Two sprung contacts carry the current from a fuse holder's trunnion into the fixed hinge of an outdoor cutout. Each must press on a round cam when the holder is closed, and let it turn away freely as it opens.

Datum: the trunnion's pivot axis, x outward, y up.
- Seat: a downward-facing groove 10.2 mm wide at y = 40.5, from x = −50 to −33, with one M5 screw at x = −40.
- Cam: 9 mm radius. Closed, its centre is at x = −3.4, y = 3.7, and the contact touches it from behind.
- Force on the cam: 25 to 35 N, with a thin backing spring adding a little.
- Current: 50 A each, at no more than 3.5 A/mm² clear of the screw.
- The holder lifts out between the pair, so nothing may stand inboard of the groove.
- Outdoors, greased at service. 12,000 a year.

The strip has to be a conductor and a spring at once. The groove allows a width of 10 mm, and 50 A then asks for at least 1.43 mm of thickness. I take 1.5 mm, which gives 3.3 A/mm².

From the seat the strip turns down through 68° on a 4.6 mm inside radius and runs 51 mm past the back of the cam, touching it about 43 mm below the knee. It is formed slightly less bent than it sits, so the cam pushes it back 3.4 mm. That gives about 30 N, and bends the strip to 30 × 43 / 3.75 = 345 MPa. Ordinary copper would take a set at that; hard beryllium copper springs back.

Each one is pierced and cropped from strip, bent once and silvered for the wiping contact. A single 5.3 mm hole takes the screw, since the groove keeps the strip from turning.

The part in FreeCAD (millimetres):

```python
"""Hinge contact, drawn as it sits on the closed cam. It is formed to a bend of 63.5 degrees, not 68, so that it presses.

The origin is the knee's outer corner before rounding, in the middle of the width: x = -27.9, y = 40.5 from the pivot axis.
PIVOT, WEB_TOP, CONTACT_X and CONTACT_SCREW_X are measured from the bend of the bracket that carries the hinge, 98 mm behind that axis and 65 mm above it.
"""

import FreeCAD as App
import Part
from FreeCAD import Vector
from math import cos, radians, sin, tan

M5_HOLE = 5.3
COPPER_T = 1.5
PIVOT = (98, -65)
WEB_TOP = -18
WEB_T = 4.5
WEB_UNDER = WEB_TOP - WEB_T
CONTACT_W = 10
CONTACT_X, CONTACT_SCREW_X, CONTACT_BEND, CONTACT_L = 48, 58, 68, 51
BACKUP_T, BACKUP_R = 0.6, 4
SEAT_Y = WEB_UNDER - 2
CAM_R, CAM_THROW, CAM_LEAD = 9, 5, 70  # eccentric: closed, its throw stands 70 degrees from its push on the strip; it wipes the strip for the first 40 degrees of opening


def polar(length, angle, start=Vector(0, 0, 0)):
    return start + Vector(length * cos(radians(angle)), length * sin(radians(angle)), 0)


CONTACT_KNEE = PIVOT[0] - (CAM_THROW * cos(radians(CAM_LEAD)) + CAM_R + (SEAT_Y - PIVOT[1]) * cos(radians(CONTACT_BEND))) / sin(radians(CONTACT_BEND))
CONTACT_HOLE = Vector(CONTACT_SCREW_X - CONTACT_KNEE, 0, 0)


def strip(thickness):
    """The edge view of a bent strip."""
    inner = BACKUP_R + BACKUP_T
    outer = inner + thickness
    centre = Vector(-outer * tan(radians(CONTACT_BEND / 2)), -outer, 0)
    angles = (90 - CONTACT_BEND, 90 - CONTACT_BEND / 2, 90)
    face = [polar(outer, angle, centre) for angle in angles]
    back = [polar(inner, angle, centre) for angle in angles]

    tip = polar(CONTACT_L, -CONTACT_BEND)
    tip_back = polar(thickness, -CONTACT_BEND - 90, tip)
    end = Vector(CONTACT_X - CONTACT_KNEE, 0, 0)
    end_back = end - Vector(0, thickness, 0)

    edges = [
        Part.LineSegment(tip, face[0]).toShape(),
        Part.Arc(*face).toShape(),
        Part.LineSegment(face[2], end).toShape(),
        Part.LineSegment(end, end_back).toShape(),
        Part.LineSegment(end_back, back[2]).toShape(),
        Part.Arc(*back[::-1]).toShape(),
        Part.LineSegment(back[0], tip_back).toShape(),
        Part.LineSegment(tip_back, tip).toShape(),
    ]
    return Part.Face(Part.Wire(edges))


contact = strip(COPPER_T).extrude(Vector(0, 0, CONTACT_W))
contact.translate(Vector(0, 0, -CONTACT_W / 2))
hole = Part.makeCylinder(M5_HOLE / 2, COPPER_T + 2, CONTACT_HOLE + Vector(0, 1, 0), Vector(0, -1, 0))
contact = contact.cut(hole)

result = contact
Part.show(result)
```
